In our larger joint drive a plate must hold the motor shaft's front bearing, between motor and strain wave gear. 48 a year, running in oil.

Datum: the rear face of the gear's fixed ring, z toward the gear.

- The fixed ring is 85 mm across and bears on your plate. Sixteen M4 screws on a 75 mm circle clamp both to the housing.
- The housing has an 85 mm bore, with a ledge at z = −3 that is open inside 65 mm.
- The bearing is 15 × 24 × 5 mm, from z = −6 to −1.
- The wave generator turns from z = 1 upward.
- The stator begins at z = −4 and is open inside 42 mm. The rotor begins at z = −7.5.

The gear's peak of 200 N m passes through the clamped stack. The shaft must run true to the gear.

Only 3 mm lies between ledge and gear, yet the bearing is 5 mm wide. So the plate is a 3 mm disc with a boss that dips into the stator's open middle. The boss is 29 mm across and ends at z = −6. It clears the stator by 6.5 mm and the rotor by 1.5 mm.

The bearing's seat is 24 mm and open to the rear. A 0.9 mm lip with a 21 mm hole keeps the bearing from moving toward the wave generator.

Truth comes from the rim, 84.97 mm in the 85 mm bore. Seat and rim can be turned in one chucking, so they share an axis. Sixteen 4.5 mm holes pass the screws. At 200 N m each screw's share is 200 / 0.0375 / 16 = 333 N, little for clamped aluminium.

The part in build123d (millimetres):

```python
"""Large bearing plate."""

import functools
from collections import namedtuple
from build123d import *

Gear = namedtuple("Gear", "size outer circle screw screw_length spline cup cup_d boss boss_circle boss_screw pilot bearing bearing_width stator air_gap barrel watts lasting peak brake")
LARGE = Gear(25, 85, 75, 4, 60, 10, 34, 62, 42, 30, 6, 20, 65, 10, 65, 42, 94, 400, 140, 200, 1.2)
GEAR_SCREWS = 16
PLATE_BACK = -3
CLEAR = {3: 3.4, 4: 4.5, 5: 5.5, 6: 6.6, 8: 9, 10: 11, 20: 22}
FLIP = Rot(180, 0, 0)


def turned(*corners, mode=Mode.ADD):
    """Revolves a half section about Z. A corner is (diameter, z), or (diameter, z, chamfer)."""
    points, outline = [Vector(c[0] / 2, c[1]) for c in corners], []
    for k, (corner, point) in enumerate(zip(corners, points)):
        neighbours = (points[k - 1], points[(k + 1) % len(points)])
        outline += [point + (n - point).normalized() * corner[2] for n in neighbours] if len(corner) > 2 else [point]
    with BuildSketch(Plane.XZ) as section:
        Polygon(*outline, align=None)
    revolve(section.sketch, Axis.Z, mode=mode)


@functools.cache
def cutter(*corners):
    """A hole's tool, whose first flank runs on a little above the face."""
    (d, _), (below, z) = corners[:2]
    with BuildPart() as tool:
        turned((0, 0.2), (d + 0.2 * (below - d) / z, 0.2), *corners[1:])
    return tool.part


def cut(places, *corners):
    with Locations(*places):
        add(cutter(*corners), mode=Mode.SUBTRACT)


def drilled(places, d, depth, point=False):
    """Holes down from each place, through or ending in the drill's point."""
    cut(places, (d, 0), (d, -depth), (0, -depth - 0.3 * d * point))


def circle_of(d, z, angles, flip=False):
    return [Rot(0, 0, a) * Pos(d / 2, 0, z) * (FLIP if flip else Location()) for a in angles]


def spaced(count, start=0):
    return [start + 360 * k / count for k in range(count)]


def gear_screws(gear, z):
    return circle_of(gear.circle, z, spaced(GEAR_SCREWS, 180 / GEAR_SCREWS))


gear = LARGE

outer = gear.outer - 0.03
with BuildPart() as part:
    turned((21, 0), (outer, 0, 0.3), (outer, PLATE_BACK, 0.5), (29, PLATE_BACK), (29, -6, 0.3), (24, -6, 0.3), (24, -0.9), (21, -0.9))
    drilled(gear_screws(gear, 0), CLEAR[gear.screw], -PLATE_BACK)

result = part.part
```
